Each journal of a heavy universal joint turns in a taper roller bearing, and this part closes the bearing's bore and holds its outer ring in place. The bore is 68 mm, in a round-ended lug of 52 mm radius. Measured from the lug's outer face, the outer ring's back lies nominally 5 mm deep, under a shim ring of 60 × 68 mm. The shim is nominally 0.5 mm thick, and is picked from 0.1 to 1 mm to set the bearings' preload. The bearing's cage needs 4 mm of free depth inside 60 mm diameter. At the joint's largest tilt the ring pushes outward with about 32 kN. Grease must be pumped in from outside through an M6 nipple. The joint works indoors; 288 a year.

Thrust and cage room settle this shape. A 4.5 mm spigot, 67.95 mm across, enters the bore and presses on the shim. Its recess, 60 mm wide and 4 mm deep, gives the cage its 4 mm whatever the shim, so only the outer ring is touched. A recess 3.5 mm deep would do with a 0.5 mm shim, but under the thinnest, 0.1 mm, the cage would get only 3.6 mm, which is 0.4 mm too little. The 4 mm recess leaves 8.5 mm of steel at the centre, still more than the flange's 8 mm.

The flange is 100 mm across, just inside the lug's outline, and 8 mm thick. Four M6 screws on an 85 mm circle share 32 kN, 8 kN each. On 20.1 mm² that is about 400 MPa, so I ask for grade 10.9, whose preload stays well above the load. The load acts some 10.5 mm inside the screws and bends the flange to roughly 150 MPa, which C45 carries.

Every surface is round, so it is turned from both sides. The screw holes are drilled in a jig, and the nipple's M6 thread goes through the centre.

CAD program (build123d, mm):

```python
"""Bearing cap."""

import math
from build123d import *

HIGH = (Align.CENTER, Align.CENTER, Align.MAX)


def circle(d, count, first=0.0):
    """Points of a bolt circle."""
    return [(d / 2 * math.cos(a), d / 2 * math.sin(a)) for a in (math.radians(first + 360 * k / count) for k in range(count))]


CLEAR = {3: 3.2, 4: 4.5, 6: 6.6, 10: 11, 12: 13.5, 16: 17.5, 20: 22}
PIVOT_BEARING = (40, 68, 19, 19, 14.5)  # taper roller bearing 32008: bore, outside, width, cone, cup
TRUNNION, LUG_BORE, PIVOT_WIDTH = PIVOT_BEARING[:3]
CAP_D, CAP_T, CAP_SPIGOT, CAP_ROOM = 100, 8, 4.5, (60, 4)  # whatever the shim, the recess leaves the room that the cage of a 32008 needs
CAP_SCREWS = circle(85, 4, 45)
CAP = [(LUG_BORE - 0.05, -CAP_SPIGOT, 0.5), (LUG_BORE - 0.05, 0), (CAP_D, 0, 0.5), (CAP_D, CAP_T, 1.5)]


def lathe_section(outside, inside=None):
    """Corners (r, z) of a turned piece's half section, counter-clockwise, with the chamfers cut."""
    inside = inside or [(0, outside[0][1]), (0, outside[-1][1])]
    marks = [(d / 2, z, rest[0] if rest else 0) for d, z, *rest in outside + inside[::-1]]
    points = []
    for before, (r, z, size), after in zip(marks[-1:] + marks, marks, marks[1:] + marks):
        for other in (before, after) if size else ():
            length = math.dist((r, z), other[:2])
            points.append((r + (other[0] - r) * size / length, z + (other[1] - z) * size / length))
        points += [] if size else [(r, z)]
    return [p for p, q in zip(points, points[1:] + points) if math.dist(p, q) > 1e-9]


def section(outside, inside=None):
    with BuildSketch(Plane.XZ) as sketch:
        Polygon(*lathe_section(outside, inside), align=None)
    return sketch.sketch


def at_z(z, points, up=1):
    """Places on a level face that looks up, or down."""
    return Locations(*[Location((x, y, z), (0 if up > 0 else 180, 0, 0)) for x, y in points])


def bore(d, depth):
    Cylinder(d / 2, depth, align=HIGH, mode=Mode.SUBTRACT)


with BuildPart() as cap:
    revolve(section(CAP), Axis.Z)
    with at_z(-CAP_SPIGOT, [(0, 0)], -1):
        bore(*CAP_ROOM)
        bore(6, CAP_SPIGOT + CAP_T)
    with at_z(CAP_T, CAP_SCREWS):
        bore(CLEAR[6], CAP_T)

result = cap.part
```
